- The outlet to which a school's fume filter is connected, at the back of a laser cutter.
- A flexible hose of 125 nominal bore slips over it and is held by a band clamp, which needs at least 40 of length.
- On the machine's side it meets a flat steel plate, 1.5 thick, square to its axis. The plate has an air opening of 116 on the same axis.
- It must not narrow that opening.
- Warm air with fine metal fume; someone will tug at the hose.
- Quantity: 300 a year.

The hose fixes the outside at 125. Bought tube would be one more size to stock for 300 x 50 mm = 15 m a year, and a mould isn't worth its price. So I roll a laser-cut strip of 1.5 mm DC01 and weld the seam.

The bore is then 122, wider than the plate's 116 opening, so the duct doesn't throttle the air. Its end lands on the plate 3 outside the opening's edge, on solid metal for the weld.

A length of 50 gives the clamp its 40 and keeps it 10 clear of the weld. The ends are plain. The duct is powder-coated together with its plate, which covers the seam and the weld.

The part in OpenSCAD (millimetres):

```openscad
// Exhaust duct.

$fn = 192;

SHEET = 1.5;  // the duct's wall
DUCT_D = 125;
DUCT_L = 50;

eps = 0.01;

difference() {
    cylinder(d = DUCT_D, h = DUCT_L);
    translate([0, 0, -eps])
        cylinder(d = DUCT_D - 2 * SHEET, h = DUCT_L + 2 * eps);
}
```
